A 12B-1 roller chain, 22.7 mm wide over its pins, runs at 0.25 m/s between two sprockets, and this part presses on its slack run to take up wear. It sits on a steel post with a seat 24.9 mm in diameter and 24 mm long, between a 40 mm shoulder and a 44 mm washer; the post's axis can be set from 46 mm outside the new chain's pitch line to 22 mm beyond it, and the link plates reach 8 mm from that line. The load is light, a little oil drips on the chain, some grit gets in, and we need ten a year.

The chain's link plates rub on this part all day, so it should wear before the chain does and need no grease. Acetal does that at a light load and 0.25 m/s, and it turns easily from bar.

The outside is 60 mm. That puts the new chain's pitch line at 30 + 8 = 38 mm from the post's axis, inside the 46 mm that the slot allows, and leaves nearly all of the travel for wear. It also keeps the link plates 8 mm clear of the washer's edge.

The width is 24 mm, which fills the post's seat. Between the chamfers 22.4 mm are left, enough for the link plates, as only the pins' ends reach 22.7 mm. The 25 mm bore has 0.1 mm of play on the post. There is no end play on paper, so the rider may stand still while the chain slides over it. The material allows that too.

CAD program (build123d, mm):

```python
"""Chain rider."""

from build123d import *

EDGE = 0.8  # lead-in chamfer of turned pieces
RIDER_D = 60
RIDER_W = 24
PIN_D = 25


def outline(*corners):
    """A polygon; a third number rounds that corner."""
    with BuildSketch() as sketch:
        Polygon(*[c[:2] for c in corners], align=None)
        for corner in corners:
            if len(corner) > 2:
                fillet(sketch.vertices().sort_by_distance((*corner[:2], 0))[0], corner[2])
    return sketch.sketch


def skin(start, steps, inside=False):
    """(radius, z) along a stepped diameter, with every outer edge chamfered."""
    way, points, z = (1 if inside else -1), [], start
    for k, (d, end) in enumerate(steps):
        for at, other, inward in ((z, k - 1, 1), (end, k + 1, -1)):
            drop = way * (steps[other][0] - d) / 2 if 0 <= other < len(steps) else 2 * EDGE
            size = EDGE if drop >= 2 * EDGE else drop / 3
            points += [(d / 2 + way * size, at), (d / 2, at + inward * size)][::inward] if drop > 0 else [(d / 2, at)]
        z = end
    return points


def turned(start, steps, bore=()):
    """The half section of a turned piece, with a stepped bore right through."""
    core = skin(start, bore, inside=True) if bore else [(0, start), (0, steps[-1][1])]
    return half_section(*skin(start, steps), *core[::-1])


def half_section(*corners):
    return Plane.XZ * outline(*corners)


RIDER_ROLL = (0, [(RIDER_D, RIDER_W)], [(PIN_D, RIDER_W)])
shape = RIDER_ROLL

with BuildPart() as piece:
    revolve(turned(*shape))

result = piece.part
```
